Upright wall inside the column of a wafer flipper. It holds the drive and takes the end-stop blow. Datum: flip axis, x right, z up, seen from the front.

- Stands on a plate at z = −136 with screw holes at x = ±46.5; a frame lies on it at z = 52, with holes at x = ±14.
- Side covers at x = ±55.5 have screws at z = −122, −18, −2 and 22.
- In front of it run a belt pulley on the axis, 47.5 mm over the belt, and an 18 mm one at z = −78. The belt must come out to the rear.
- On its rear: two stop posts with 12 mm spigots, 4.5 long, under 14 mm shoulders, at (35.2, ±14.2); a motor plate, M4 at (±24, −78 ±15); two switches, M3 pairs 14 apart, square to the radius, centred at (41, ±41); a valve, M3 at (−44, −84 ±7).
- Leads pass at the foot, 70 wide.
- Stop blow: 4.7 J in about 4 mm, on the posts' rubber sleeves, 2 to 14 mm behind the wall.
- 60 a year.

The blow sets the section. 4.7 J in 4 mm peaks near 2 × 4.7 / 0.004 = 2.4 kN. I choose an 8 mm wall of 6061, milled and anodised. Each post's spigot sits in a 12 mm bore, 5 deep, so the bore takes the side force. The pressure is about 2,400 / (12 × 4) = 50 MPa, which 6061 bears easily. The blow also tips the post: it lands about 8 mm behind the wall, 10 from the middle of the spigot's bearing, which makes 2.4 kN × 10 mm = 24 N·m. The M6 screw has to hold that. Over the 7 mm to the shoulder's edge it takes 24 / 0.007 = 3.4 kN, and an A2-70 screw tightened to 7 N·m clamps with about 6 kN.

One keyhole opening serves the belt: 48 mm round the axis, tapering to 24 mm around the small pulley. A new belt comes out to the rear without taking the wall down. About 7 mm of metal or more remains between the opening and the post bores.

The foot is an arch 76 wide and 28 high for the leads, which leaves two legs for the M4 foot screws. Two windows take out metal where nothing is mounted. The right one ends at z = −104, which leaves 7.5 mm between its corner and the arch's, so the right leg hangs on that metal as well as on the 5.5 mm strip outside the window. With the window down to z = −112 only 1.2 mm would be left there, and the leg would hang almost wholly on the strip. The cover screws go into M3 threads in the middle of the wall's edges.

The part in CadQuery (millimetres):

```python
"""Mid wall. Origin on the flip axis, in the wall's front face; x right, y up (the brief's z), z to the front."""

import math
import cadquery as cq

PITCH = {2: 0.4, 3: 0.5, 4: 0.7, 5: 0.8, 6: 1, 20: 1}
TAP_DRILL = {2: 1.6, 3: 2.5, 4: 3.3, 5: 4.2, 6: 5, 20: 19}
CLEAR = {2: 2.4, 3: 3.4, 4: 4.5, 6: 6.6, 8: 9}
R12 = 6.5
AXIS_Z = 202
OVERTRAVEL = 3
TRAY_Z = 66
WALL_X = 55.5
WALL_T = 8
MID_WINDOWS = ((-44, -29, -48, 44), (34, 50, -104, -54))  # the right one stays 7.5 clear of the arch's corner
MID_FOOT_X = 46.5
MID_HEAD_X = 14
FRAME_Z = 254
PANEL_SCREW_Z = (80, 184)
COVER_SCREW_Z = (200, 224)
CENTRES = 78
PULLEY_WAY = 48
SECTOR = 90
BUFFER_R = 38
BUFFER_D = 26
POST_SPIGOT = (12, 5)
BUFFER_A = 90 - SECTOR / 2 - OVERTRAVEL - math.degrees(math.asin(BUFFER_D / 2 / BUFFER_R))
SWITCH_A = 90 - SECTOR / 2
SWITCH_R = 58
SWITCH_HOLES = 14
MOTOR_SLOT = (24, 15)
VALVE_X = -44
VALVE_Z = 118
VALVE_HOLES = 14
FRONT, BACK = (0, -1, 0), (0, 1, 0)
SIDES = (-1, 1)


def panel(x0, x1, y0, y1, r):
    return (
        cq.Workplane("XY", origin=((x0 + x1) / 2, (y0 + y1) / 2, -WALL_T))
        .placeSketch(cq.Sketch().rect(x1 - x0, y1 - y0).vertices().fillet(r))
        .extrude(WALL_T)
    )


def tapped(body, plane, points, m, depth):
    """Blind threads; the core hole runs three pitches further."""
    return (
        body.copyWorkplane(cq.Workplane(plane))
        .pushPoints(points)
        .hole(m, depth)
        .pushPoints(points)
        .hole(TAP_DRILL[m], depth + 3 * PITCH[m])
    )


def polar(r, angle):
    return (r * math.cos(math.radians(angle)), r * math.sin(math.radians(angle)))


SWITCH_SCREWS = [
    polar(
        math.hypot(SWITCH_R, SWITCH_HOLES / 2),
        s * SWITCH_A + t * math.degrees(math.atan2(SWITCH_HOLES / 2, SWITCH_R)),
    )
    for s in SIDES
    for t in SIDES
]
BUFFERS = [polar(BUFFER_R, s * BUFFER_A) for s in SIDES]
MOTOR_SCREWS = [(i * MOTOR_SLOT[0], j * MOTOR_SLOT[1] - CENTRES) for i in SIDES for j in SIDES]
VALVE_SCREWS = [(VALVE_X, VALVE_Z - AXIS_Z + s * VALVE_HOLES / 2) for s in SIDES]

foot, head, low, r = TRAY_Z - AXIS_Z, FRAME_Z - AXIS_Z, CENTRES + 3, 12
lean = math.degrees(math.asin((PULLEY_WAY / 2 - r) / low))
(a, b), (c, d) = polar(PULLEY_WAY / 2, -lean), polar(r, -lean)

wall = (
    cq.Workplane("XY")
    .moveTo(38, foot)
    .lineTo(WALL_X, foot)
    .lineTo(WALL_X, head)
    .lineTo(-WALL_X, head)
    .lineTo(-WALL_X, foot)
    .lineTo(-38, foot)
    .lineTo(-38, foot + 28 - 10)
    .tangentArcPoint((-38 + 10, foot + 28), relative=False)
    .lineTo(38 - 10, foot + 28)
    .tangentArcPoint((38, foot + 28 - 10), relative=False)
    .close()
    .extrude(-WALL_T)
)
wall = (
    wall.polyline([(a, b), (c, d - low), (-c, d - low), (-a, b)])
    .close()
    .cutBlind(-WALL_T)  # the belt comes out to the rear through this opening
    .pushPoints([(0, 0)])
    .hole(PULLEY_WAY, WALL_T)
    .pushPoints([(0, -low)])
    .hole(2 * r, WALL_T)
)
for window in MID_WINDOWS:
    wall = wall.cut(panel(*window, R12))

wall = (
    wall.pushPoints(BUFFERS)
    .hole(CLEAR[6], WALL_T)
    .pushPoints(MOTOR_SCREWS)
    .hole(4, WALL_T)
    .pushPoints(SWITCH_SCREWS + VALVE_SCREWS)
    .hole(3, WALL_T)
)
spigot_d, spigot_depth = POST_SPIGOT
wall = wall.cut(
    cq.Workplane("XY", origin=(0, 0, -WALL_T))
    .pushPoints(BUFFERS)
    .circle(spigot_d / 2)
    .extrude(spigot_depth)
)

foot_face = cq.Plane(origin=(0, foot, -WALL_T / 2), xDir=(1, 0, 0), normal=FRONT)
head_face = cq.Plane(origin=(0, head, -WALL_T / 2), xDir=(1, 0, 0), normal=BACK)
wall = tapped(wall, foot_face, [(s * MID_FOOT_X, 0) for s in SIDES], 4, 9)
wall = tapped(wall, head_face, [(s * MID_HEAD_X, 0) for s in SIDES], 4, 10)
for s in SIDES:
    side_face = cq.Plane(origin=(s * WALL_X, 0, -WALL_T / 2), xDir=(0, 1, 0), normal=(s, 0, 0))
    wall = tapped(wall, side_face, [(z - AXIS_Z, 0) for z in PANEL_SCREW_Z + COVER_SCREW_Z], 3, 7.5)

result = wall
```
